When a throwable robot lands on its side, the wheel is driven toward the hull. This part sits between them, on the axle.

- Hull side: a fixed aluminium boss, 26 mm across, with a mouth of 19.6 mm in which a shaft seal lies flush.
- Wheel side: a turning aluminium hub flange, 26 mm across, with a recess of 20.2 mm.
- The two faces are 1 mm apart.
- Axle: 12 mm, turning with the wheel or separately from it.
- Load: 5 kN along the axle in a landing, otherwise almost none.
- Up to 358 rpm, outside the seal, in water and grit, with no grease.
- Keep coarse dirt off the seal.
- 2000 a year.

Two aluminium faces would gall if they ran on each other dry, so something slippery has to lie between them. Acetal slides without grease and hardly swells in water, which matters with so little room.

The washer is 26 mm across, as wide as both faces. They overlap only outside the 20.2 mm recess, on 210 mm², so 5 kN presses it with 24 MPa. Acetal bears more than twice that.

It is 0.8 mm thick in the 1 mm gap and leaves 0.2 mm for free running. A bore as wide as the recess would leave the same bearing area, but only while the washer lay centred, and nothing would hold it there: it could slip 4 mm sideways, partly off the faces. I make it 12.3 mm instead, close round the axle, which keeps the washer centred, and so that it also covers the seal. It is a plain flat ring, faced, drilled and parted off from rod.

The part in CadQuery (millimetres):

```python
"""Thrust washer. Lies between the faces of boss and hub on 210 mm2, which bear 14 kN."""

import cadquery as cq

BOSS_D = 26
THRUST_BORE = 12.3
THRUST_T = 0.8

result = cq.Workplane("XY").circle(BOSS_D / 2).circle(THRUST_BORE / 2).extrude(THRUST_T)
```
